Two upright plates, 110 mm apart between their middles, form each end of a vehicle lift's cross beam and carry its pulley and safety pawls into a column. Positions are (u, w), with u into the column from its open face and w up from the beam's underside. The 180 mm high beam ends at u = −260, and the column's back is at u = 135. The plate takes a 75 mm pulley shaft at (−75, 132.5) with M10 keeper screws at (−95, 182) and (−55, 182); 30 mm pawl pins at (50, 140) and (50, 275); 16 mm pins at (104, 30), (104, 200), (71, 178), (−75, 19) and (−16, 285); an M12 × 1 switch at (35, 215); and M6 guide-block screws at (−58, 65) and (−28, 65). The worst plate sees 57 kN from the shaft or 25.5 kN from a pawl pin. A sheet cover wraps the top and the beam side. Yearly need: 1,200.

Everything this plate does is a hole in the right place, so it is a flat 10 mm S355 plate, laser-cut in one outline. The pawl and guide pin holes are then drilled to 0.5 mm over their pins, and the M6, M10 and M12 × 1 threads are tapped. It is welded to the beam and powder-coated.

At 10 mm thick, the plate bears the pins at low stress: 57 kN / (75 × 10) = 76 MPa at the shaft and 25.5 kN / (30 × 10) = 85 MPa at a pawl pin. The plate is 340 mm high, which leaves 50 mm of steel above the upper pawl pin's hole.

It runs from the beam's end at u = −260 to u = 125, 10 mm short of the column's back. The upper corner on the beam side has a 120 mm radius so that the cover can follow the edge in one easy roll. The two corners inside the column are rounded to 10 mm.

CAD program (FreeCAD, mm):

```python
"""Cheek."""

import FreeCAD as App
import Part
from FreeCAD import Vector

FACE_Y = 1680
LADDER_T = 15
LADDER_U = 87.5
BEAM_L = 2840
CHEEK_T, CHEEK_H, CHEEK_TIP, CHEEK_R = 10, 340, 125, 120
CHEEK_BACK = BEAM_L / 2 - FACE_Y
SLIDER_W = 65
SLIDER_SCREWS = (-58, -28)
ROPE_D = 19
GROOVE_DEPTH = 17.5
BEAM_PULLEY_D, PULLEY_T = 204, 32
SHAFT_D = 75
FLANGE_T = 2.5
KEEPER_B = 40
KEEPER_PITCH = 40
KEEPER_IN = 8
KEEPER_AT = SHAFT_D / 2 - KEEPER_IN + KEEPER_B / 2
BEAM_ROPE_R = BEAM_PULLEY_D / 2 - GROOVE_DEPTH + ROPE_D / 2
STACK_W, STACK_PITCH = 20, PULLEY_T + FLANGE_T
LEVELS = [STACK_W + FLANGE_T + PULLEY_T / 2 + i * STACK_PITCH for i in range(4)]
PULLEY_U, PULLEY_W = -75, LEVELS[0] + BEAM_ROPE_R
GUARD_W = 19
PAWL_PIN = 30
PAWL_U = 50
LOCK_W = 140
SLACK_W = 275
SLACK_STOP = (-16, 285)
GUIDE_PIN = 16
GUIDES = [(LADDER_U + side * (LADDER_T / 2 + 1 + GUIDE_PIN / 2), w) for side, w in ((1, 30), (1, 200), (-1, 178))] + [(PULLEY_U, GUARD_W), SLACK_STOP]
SENSOR_D, SENSOR_AT = 12, (35, 215)  # the slack switch sees the slack pawl only while the rope is taut
PLAY = 0.5  # pins keep the size of their bright bar, and their holes are this much larger


def upright_edges(shape):
    return [e for e in shape.Edges if abs(e.CenterOfMass.z) < 1e-6]


plate = Part.makeBox(CHEEK_TIP - CHEEK_BACK, CHEEK_H, CHEEK_T, Vector(CHEEK_BACK, 0, -CHEEK_T / 2))
plate = plate.makeFillet(CHEEK_R, [e for e in upright_edges(plate) if e.CenterOfMass.x < 0 and e.CenterOfMass.y > CHEEK_H / 2])
plate = plate.makeFillet(10, [e for e in upright_edges(plate) if e.CenterOfMass.x > 0])

holes = [
    (SHAFT_D + 0.2, [(PULLEY_U, PULLEY_W)]),
    (PAWL_PIN + PLAY, [(PAWL_U, LOCK_W), (PAWL_U, SLACK_W)]),
    (GUIDE_PIN + PLAY, GUIDES),
    (SENSOR_D, [SENSOR_AT]),
    (10, [(PULLEY_U + i * KEEPER_PITCH / 2, PULLEY_W + KEEPER_AT) for i in (-1, 1)]),
    (6, [(u, SLIDER_W) for u in SLIDER_SCREWS]),
]
drills = [Part.makeCylinder(d / 2, CHEEK_T + 2, Vector(u, w, -CHEEK_T / 2 - 1)) for d, points in holes for u, w in points]

result = plate.cut(drills)
Part.show(result)
```
